Until a motor is wired up, its feedback socket needs a cover against dust and knocks.

- The socket ends in an external M23 × 1 thread, 18.5 mm long from its mouth to a shoulder.
- The contacts stay inside the mouth, so a flat cover clears them.
- A worker pushes the cover on by hand at the end of assembly, without turning it. The installer pulls it off with two fingers, perhaps in gloves.
- It must not fall off in transport, or damage the thread.
- It is thrown away or kept by the user; it carries no load.
- 10,000 a year, as cheap as possible.

Soft LDPE gives way over a metal thread without marking it, and moulds quickly in one piece.

A full-length tight fit would be hard to push on, so the cap grips by six narrow ribs inside a thin skirt. The skirt itself stays clear of the thread. At the closed end the ribs stand 0.2 mm inside the thread's radius, and 0.5° of draft eases them toward the mouth. The cap therefore starts easily and tightens as it goes home.

The room is 18.5 mm deep, so the cap covers the whole thread. The skirt is 1 mm thick at the mouth and the end wall 1.5 mm. Round the closed end runs a rim 28 mm across and 2.5 mm wide, which gives fingers an edge to pull. The mould parts under that rim.

CAD program (CadQuery, mm):

```python
"""Feedback cap."""

import math
import cadquery as cq

LEAD = 0.5  # corner radius at the closed end of the room
SIGNAL_THREAD, SIGNAL_SHOULDER, SIGNAL_MOUTH = 23, -24.5, -43  # M23 x 1
CAP_DRAFT = 0.5
SIGNAL_LIP = (28, 2.5)
DUST_WALL, DUST_SKIRT, DUST_GRIP, DUST_RIBS = 1.5, 1, 0.4, 6


def slope(degrees):
    return math.tan(math.radians(degrees))


def outline(points):
    """A closed outline through (u, v) or (u, v, corner radius)."""
    corners = [p[:2] for p in points]
    sketch = cq.Sketch().polygon(corners + corners[:1])
    for u, v, radius in [p for p in points if len(p) == 3]:
        sketch = sketch.vertices(cq.NearestToPointSelector((u, v, 0))).fillet(radius).reset()
    return sketch


def round_piece(points):
    """A round piece from its (r, z) section."""
    return cq.Workplane("XZ").placeSketch(outline(points)).revolve(360, (0, 0, 0), (0, 1, 0))


def dust_cap_room(thread, depth):
    """The room in a dust cap, which narrows onto the socket's thread."""
    tight = (thread - DUST_GRIP) / 2
    return round_piece([(0, 0), (thread / 2 + 0.3, 0), (tight + depth * slope(CAP_DRAFT), 1), (tight, depth, LEAD), (0, depth)])


depth, (lip_d, lip_l) = SIGNAL_SHOULDER - SIGNAL_MOUTH, SIGNAL_LIP
top, side = depth + DUST_WALL, SIGNAL_THREAD / 2 + DUST_WALL
cap = round_piece([(0, 0), (side, 0, 0.5), (side + 0.2, top - lip_l), (lip_d / 2, top - lip_l), (lip_d / 2 - 0.1, top, 0.8), (0, top)])
cap = cap.cut(dust_cap_room(SIGNAL_THREAD, depth))

# a thin skirt, which grips by its ribs
skirt = (
    cq.Sketch()
    .circle(side - DUST_SKIRT)
    .parray(SIGNAL_THREAD / 2, 0, 360, DUST_RIBS)
    .rect(2 * DUST_WALL, 0.7 * DUST_SKIRT, mode="s")
    .reset()
)
cap = cap.cut(cq.Workplane("XY").placeSketch(skirt).extrude(depth, taper=CAP_DRAFT))

result = cap
```
